- Ties the front and rear arm on one side of a quadcopter together, and so sets the angle between them.
- Datum: middle of the piece, X along it, mm.
- It lies flat on a lug of each arm, M3 screws from below at X ±83.5 and ±92.
- A brace strip 8.5 mm wide comes in from the side underneath, one M3 screw at X 0.
- Nuts with 7 mm flanges sit on top.
- Motor torque pushes or pulls along the bar with about 5 N.
- Outdoor use, with knocks in hard landings.
- 2,000 a year.

Pushing is the case to check, because a thin strip buckles before it crushes. I take 9 × 2 mm phenolic laminate at 8 GPa. Between the inner screws, 167 mm apart, it buckles at π² × 8,000 × 6/167² = 17 N, more than three times the 5 N load.

Two screws at each end stop the arm from pivoting on the bar, and this is what fixes the angle. At 8.5 mm pitch their 7 mm flanges clear each other by 1.5 mm. The middle has only one screw, so the bar swells there to a 12 mm boss, blended in with 6 mm radii.

The ends are round, which makes the piece 193 mm long. It is routed with the fibres along its length, and the five holes are plain 3.2 mm.

The part in CadQuery (millimetres):

```python
"""Side bar."""

import cadquery as cq

PLATE_T = 2
M3_CLEAR = 3.2
BAR_HOLES = (83.5, 92)
BAR_W, BAR_BOSS_D, BAR_BLEND = 9, 12, 6

boss = cq.Workplane("XY").circle(BAR_BOSS_D / 2).extrude(PLATE_T)

bar = (
    cq.Workplane("XY")
    .slot2D(2 * BAR_HOLES[1] + BAR_W, BAR_W)
    .extrude(PLATE_T)
    .union(boss)
    .edges("|Z")
    .edges(
        cq.selectors.BoxSelector(
            (-BAR_BOSS_D / 2, -BAR_BOSS_D / 2, 0),
            (BAR_BOSS_D / 2, BAR_BOSS_D / 2, PLATE_T),
        )
    )
    .fillet(BAR_BLEND)
    .faces(">Z")
    .workplane(origin=(0, 0, PLATE_T))
    .pushPoints([(0, 0), *((end * along, 0) for along in BAR_HOLES for end in (1, -1))])
    .hole(M3_CLEAR)
)

result = bar
```
